- One of seven wires that run front to back in a freezer basket, forming part of its floor and its front and rear walls.
- Datum: basket centre, on the shelf that it stands on.
- Eight cross wires, 2.5 mm thick, lie on the shelf at 36 mm pitch, the outermost 126 mm from the centre. The stave crosses on top of them and is welded to each.
- The rim is a 5 mm wire. At the back it runs 168 mm from the centre and 208 mm up; at the front 168 mm and 174 mm up. The stave is welded to its inside.
- Two baskets share 50 kg, so one stave carries 50 x 9.81 / 2 / 7 = 35 N, spread out.
- Bags and gloves must not catch on its ends.
- -35 °C, wiped with ethanol.
- Two baskets a freezer: 42,000 a year.

Floor and both end walls come from one bent wire, so no weld is needed at the basket's lower edges. It is 2.5 mm S235, coated once the basket is welded.

On the shelf, the cross wires prop it every 36 mm. Each gap then carries about 35 N x 36 / 289 = 4.4 N, which gives 4.4 x 36 / 8 / 1.53 mm³ = 13 MPa. A full basket lifted by its rim loads the wires far more, and that is still to be tested.

The floor part runs 3.75 mm above the shelf, on top of the cross wires. The 8 mm bends begin more than 135 mm from the centre, so all eight crossings lie on straight wire.

Both legs lean outward 6 degrees and touch the rim from inside. The front leg is 34 mm lower, like the rim there. Each end stops 0.5 mm below the top of the rim, but it stands on the inside, where bags and gloves pass. Cut square, it would have a sharp edge 2.3 mm inward of the rim, which could still catch them. Both ends are therefore rounded to a radius of 1 mm before the stave is welded in. The rounding stops 0.6 mm above the point where the stave touches the rim, so the weld lies on full wire.

The part in CadQuery (millimetres):

```python
"""Basket stave."""

from math import cos, radians, tan
import cadquery as cq

WIRE_D = 2.5
BASKET_REACH = 168
BASKET_H = 208
BASKET_DIP = 34
BASKET_LEAN = 6
RIM_D = 5
END_R = 1  # bags and gloves slide over the ends


def bent(corners, d, r):
    """Wire, bent to radius r at each corner."""
    path = cq.Wire.makePolygon([cq.Vector(*c) for c in corners]).fillet(r)
    start = cq.Plane(origin=corners[0], normal=cq.Vector(*corners[1]) - cq.Vector(*corners[0]))
    return cq.Workplane(start).circle(d / 2).sweep(path)


def basket_leg(reach, rim, floor):
    """Foot and tip of a leaning wire that touches the inside of the rim."""
    lean, gap = radians(BASKET_LEAN), (RIM_D + WIRE_D) / 2
    return [(reach - gap / cos(lean) + (z - rim) * tan(lean), z) for z in (floor, rim + 2)]


BASKET_STAVE = ([(0, y, z) for y, z in basket_leg(BASKET_REACH, BASKET_H, 1.5 * WIRE_D)[::-1]]
                + [(0, -y, z) for y, z in basket_leg(BASKET_REACH, BASKET_H - BASKET_DIP, 1.5 * WIRE_D)]), WIRE_D, 8

result = bent(*BASKET_STAVE).faces("%PLANE").edges().fillet(END_R)
```
